Resist flung off a spinning wafer has to be caught and carried to the solvent bath; this bowl does that in a benchtop spin coater. Heights are from the housing's deck, on the spindle's axis. The bowl rests on a ring 274.6 outside and 252 inside, whose top is at 18, and it must lift off by hand. The wafer, up to 100 mm, spins at −14.5 at up to 8,000 rpm. Below, a drip tray 249 inside has its floor at −56, and a spinning disc 39 across reaches −47.5 at its rim. A central collar with a flat foot, 50 across and 1.2 thick, is welded in. A hand may lean on the rim with 150 N. It meets photoresist, acetone and isopropanol. 200 a year.

A round, thin, solvent-proof vessel at 200 a year suits metal spinning, in 1.2 sheet of 316. It is formed in two stages with an anneal between, and polished once the collar is in.

The inside is 244 across at the top and 64 deep. That puts the rim 33.7 above the wafer, and the floor's underside 1.5 above the spinning disc. The floor meets the wall in a 12 radius, which a cloth can reach.

The wall leans 3°, so the bowl can tilt as it leaves its seat. The rim turns out and down to 278 with a skirt 16 deep. The skirt centres the bowl on the ring with 1 mm of play across and ends 3.2 above the deck.

The floor is open to 50, so the weld with the collar lies on flat metal. There is no drain; the bowl is emptied by lifting it out.

The model, in OpenSCAD:

```openscad
// Bowl. Heights here are from the inside of its floor, which lies 44.8 below the deck.

$fn = 360;

BOWL_OD = 278;
BOWL_ID = 244;
BOWL_DEPTH = 64;
SKIRT_H = 16;
BOWL_FLOOR_R = 12;
BOWL_LIP_R = 5;
BOWL_RIM_R = 4;
BOWL_T = 1.2;
BOWL_DRAFT = 3;  // lets the bowl tilt out of its seat
COLLAR_FOOT_D = 50;

ARC_STEPS = 24;

// The bowl's radius at height z.
function wall_r(z, under) =
    BOWL_ID / 2 + under / cos(BOWL_DRAFT) - (BOWL_DEPTH - z) * tan(BOWL_DRAFT);

// The bowl's corners in r and z, from the collar to the skirt's edge.
function bowl_corners(under = 0) =
    let (rim = BOWL_DEPTH - under, skirt = BOWL_OD / 2 - under)
    [
        [COLLAR_FOOT_D / 2, -under],
        [wall_r(-under, under), -under],
        [wall_r(rim, under), rim],
        [skirt, rim],
        [skirt, BOWL_DEPTH - SKIRT_H]
    ];

// The radii of the corners between the two ends.
function bowl_radii(under = 0) =
    [BOWL_FLOOR_R + under, BOWL_LIP_R - under, BOWL_RIM_R - under];

// The arc of radius r that rounds corner b on the way from a to c.
function fillet(a, b, c, r) =
    let (
        u = (a - b) / norm(a - b),
        v = (c - b) / norm(c - b),
        half = acos(u * v) / 2,
        sweep = 180 - 2 * half,
        centre = b + (u + v) / norm(u + v) * r / sin(half),
        from = b + u * r / tan(half) - centre,
        to = b + v * r / tan(half) - centre
    )
    [for (i = [0 : ARC_STEPS])
        let (t = sweep * i / ARC_STEPS)
        centre + (from * sin(sweep - t) + to * sin(t)) / sin(sweep)];

function skin(under = 0) =
    let (p = bowl_corners(under), radii = bowl_radii(under))
    concat(
        [p[0]],
        [for (i = [1 : 3]) for (q = fillet(p[i - 1], p[i], p[i + 1], radii[i - 1])) q],
        [p[4]]
    );

function reversed(points) = [for (i = [len(points) - 1 : -1 : 0]) points[i]];

module shell(thickness = BOWL_T) {
    rotate_extrude()
        polygon(concat(skin(0), reversed(skin(thickness))));
}

shell();
```
